One keycap for the ordinary letter keys of a thin keyboard. There are 46 in each unit, so about 138,000 a year. Keys sit on a 19 mm pitch.

Heights are in mm from the top of the rubber mat. The cap slides in a square well in a plastic frame, 17.0 wide at the frame's underside (4.2) and 16.9 at its top (7.1), with corners rounded to 2. The frame must keep the cap from coming out upward. Under the middle of the well stands a rubber dome whose top is a ring, 3.2 mm inside and 5.2 mm outside diameter, at height 5.8 when free. The cap should hold it down by 0.1 so that nothing rattles. The dome gives way at about 0.65 N and makes contact 1.5 lower. A key struck at its edge must still make contact.

The surrounding deck is at 8.9, and a lid closes over the keys at 12.9. Finger grease, room temperature.

At this quantity the cap is an injection moulding in black ABS, with draft on its walls and no undercut.

A 1 mm flange, 18.5 mm square, sits under the frame and holds the cap in. It laps the well by 0.75 mm a side and leaves 0.5 mm to the next key. Above it the body is 16.6 mm square, with 0.2 mm of play each side in the well.

At rest there is 3.2 mm under the flange, about twice the contact travel, so the cap can tilt and still close the contact. A cross-shaped stem, 5.4 mm across with 1.1 mm arms, spans the dome's ring and ends at 5.7, which gives the 0.1 mm of preload. Its arms are 3 mm deep, and with straight sides they would drag in the mould as the cap is ejected. So they have 1 degree of draft a side, from 5.4 by 1.1 mm at the ceiling to 5.3 by 1.0 mm at the end, which still spans the ring.

The top is at 9.9: 1 mm above the deck for the finger and 3 mm below the lid. Its sides slope in at 15 degrees to a face about 15 mm square. Walls and ceiling are all near 1.2 mm, with 0.6 mm fillets inside.

The model, in OpenSCAD:

```openscad
// Letter key; z from the underside of its flange, which at rest is 3.2 above the mat.

$fn = 96;

pitch = 19;
key_h = 6.7;
key_ceiling = 5.5;
key_shoulder = 4;
stem_h = 3;
flange_t = 1;
cap_fillet = 0.6;

flange_r = 1.5;
key_r = 1.8;
key_taper = 1;
cap_taper = 15;
core_r = 1;
core_taper = 3;
stem_taper = 1;
eps = 0.01;

// Hulls a round corner post, given as the child, over the four corners of the key
module key_outline(inset, radius) {
    c = pitch / 2 - inset - radius;
    hull()
        for (x = [-c, c], y = [-c, c])
            translate([x, y, 0]) children();
}

module key() {
    shoulder_r = key_r - (key_shoulder - flange_t) * tan(key_taper);
    top_r = shoulder_r - (key_h - key_shoulder) * tan(cap_taper);

    key_outline(0.25, flange_r)
        cylinder(r = flange_r, h = flange_t);

    key_outline(1.2, key_r)
        rotate_extrude()
            polygon([
                [0, 0],
                [key_r, 0],
                [key_r, flange_t],
                [shoulder_r, key_shoulder],
                [top_r, key_h],
                [0, key_h]
            ]);
}

// The core has a fillet between walls and ceiling
module core() {
    steps = 24;
    fillet_z = key_ceiling - cap_fillet;
    fillet_x = core_r - fillet_z * tan(core_taper) - cap_fillet / cos(core_taper);

    key_outline(2.4, core_r)
        rotate_extrude()
            polygon(concat(
                [[0, -eps], [core_r + eps * tan(core_taper), -eps]],
                [for (i = [0:steps])
                    let (a = core_taper + (90 - core_taper) * i / steps)
                    [fillet_x + cap_fillet * cos(a), fillet_z + cap_fillet * sin(a)]],
                [[0, key_ceiling]]
            ));
}

module stem_bar(size) {
    root = size + 2 * eps * tan(stem_taper) * [1, 1];
    end = size - 2 * stem_h * tan(stem_taper) * [1, 1];

    translate([0, 0, key_ceiling + eps])
        mirror([0, 0, 1])
            linear_extrude(height = stem_h + eps, scale = [end[0] / root[0], end[1] / root[1]])
                square(root, center = true);
}

// a cross stem on the dome, drawn from the ceiling down so that its draft narrows the end
module stem() {
    stem_bar([1.1, 5.4]);
    stem_bar([5.4, 1.1]);
}

union() {
    difference() {
        key();
        core();
    }
    stem();
}
```
